Please design the front arm of a small three-rotor craft. It is held between two plates 12.8 mm apart and folds on a vertical M3 screw, which is the datum. The rotor's axis is 311 mm out and lifts 14 N.

When open, the arm points 63° off straight ahead, and its front face rests on a 3 mm stop screw 17 mm ahead of the pivot and 16 mm outboard. Inboard, wiring comes to within 20 mm of the pivot's axis.

A motor mount lies on top, held by two cable ties 2.5 mm wide and 1 mm thick, which go round arm and mount 18 mm either side of the rotor's axis. They must not creep off the end. Motor leads loop round the tip 33 mm beyond the axis.

Arms get broken in crashes, so a new one must be cheap and quick to make. 80 a year, used outdoors in dry weather.

Sawn pine, painted, suits an arm that is expected to break: it needs only a saw, a notch cutter and a drilling jig.

The plates fix the depth at 12.8 mm. The width comes from the stop: at 63° the arm's centre line passes 7.9 mm from the screw's middle, and less the screw's 1.5 mm radius that leaves 6.4 mm, half of 12.8. So the stock is square.

At the 3.1 mm pivot hole the section modulus is 9.7 × 12.8² / 6 = 265 mm³. Full thrust gives at most 14 × 311 / 265 = 16 MPa, about a quarter of what straight-grained pine carries.

The root runs 15 mm past the pivot, against splitting. Its corners swing at 16.3 mm, inside the 20 mm allowed. The tip ends 24 mm beyond the rotor's axis, 350 mm in all. Two notches across the underside, 3 mm wide and 0.8 deep, keep the ties in place. The outer one leaves 4.5 mm of wood at the end.

The model, in OpenSCAD:

```openscad
// Front boom. x runs outward from its root end, with the pivot's axis at x = 15; z = 0 is its underside.

$fn = 96;

BOOM = 12.8;
FRONT_L = 350;
PIVOT_IN = 15;
PIVOT_HOLE = 3.1;
FRONT_TIP = 24;
// across a boom's underside, for each tie that holds a motor
NOTCH_W = 3;
NOTCH_DEEP = 0.8;
FRONT_REACH = FRONT_L - PIVOT_IN - FRONT_TIP;
MOUNT_TIE = 18;
FRONT_NOTCHES = [for (x = [-MOUNT_TIE, MOUNT_TIE]) PIVOT_IN + FRONT_REACH + x];
eps = 0.01;

module boom() {
    difference() {
        translate([0, -BOOM / 2, 0])
            cube([FRONT_L, BOOM, BOOM]);
        translate([PIVOT_IN, 0, -eps])
            cylinder(d = PIVOT_HOLE, h = BOOM + 2 * eps);
        for (x = FRONT_NOTCHES)
            translate([x - NOTCH_W / 2, -BOOM / 2 - eps, -eps])
                cube([NOTCH_W, BOOM + 2 * eps, NOTCH_DEEP + eps]);
    }
}

boom();
```
